Where a lifting column leaves a robot's cabinet, a pleated bellows keeps chips and oil out. Design the frame that holds the bellows' lower end to the cabinet top. The bellows measures 195 x 250 mm outside, its pleats fold 16 mm inward, and a flat cuff 7 mm wide is bonded to the frame. At the column's lowest place the whole bellows is squeezed to about 41 mm.

From the column's axis, the cabinet offers M4 threads at x ±104, y 0 and at x 0, y 132. During assembly the frame drops over a column cap of 150 x 204 mm. A fitter must be able to undo it from outside without disturbing the fabric. It carries only the bellows, 0.4 kg. One goes on each of the 200 robots a year.

With the pleats squeezed flat there's no room for screw heads beneath them. The three screws therefore sit in 15 mm square ears outside the 195 x 250 outline; a 7.6 mm head at x 104 clears the frame's edge by 2.7 mm.

The opening is 163 x 218 mm. That leaves a rim 16 mm wide, as deep as the pleats, with ample width for the 7 mm cuff, and passes the cap with 6.5 to 7 mm to spare on each side.

The load is tiny and the frame lies flat on the cabinet, so 2 mm DC01 is enough. It is laser-cut with plain clearance holes, since the threads are in the cabinet. Tumbling takes off the burr that would cut the fabric, and black powder coat stops rust.

The part in CadQuery (millimetres):

```python
"""Lower bellows frame."""

import cadquery as cq


def pairs(u, *heights):
    return [(side * u, v) for v in heights for side in (-1, 1)]


CLEAR = {3: 3.4, 4: 4.5, 5: 5.5, 6: 6.6, 8: 9, 10: 11}
SHEET = 2
BELLOWS_W = 195
BELLOWS_D = 250
PLEAT_DEPTH = 16
BELLOWS_FOOT_SPOTS = pairs(104, 0) + [(0, 132)]


def plate(width, height, thickness, radius):
    return (
        cq.Workplane("XY")
        .rect(width, height)
        .extrude(thickness)
        .edges("|Z")
        .fillet(radius)
    )


BELLOWS_OPENING = (BELLOWS_W - 2 * PLEAT_DEPTH, BELLOWS_D - 2 * PLEAT_DEPTH)

feet = cq.Workplane("XY").pushPoints(BELLOWS_FOOT_SPOTS).rect(15, 15).extrude(SHEET)
window = plate(*BELLOWS_OPENING, SHEET, 8)

result = (
    plate(BELLOWS_W, BELLOWS_D, SHEET, 2)
    .union(feet)
    .cut(window)
    .faces(">Z")
    .workplane(origin=(0, 0, SHEET))
    .pushPoints(BELLOWS_FOOT_SPOTS)
    .hole(CLEAR[4])
)
```
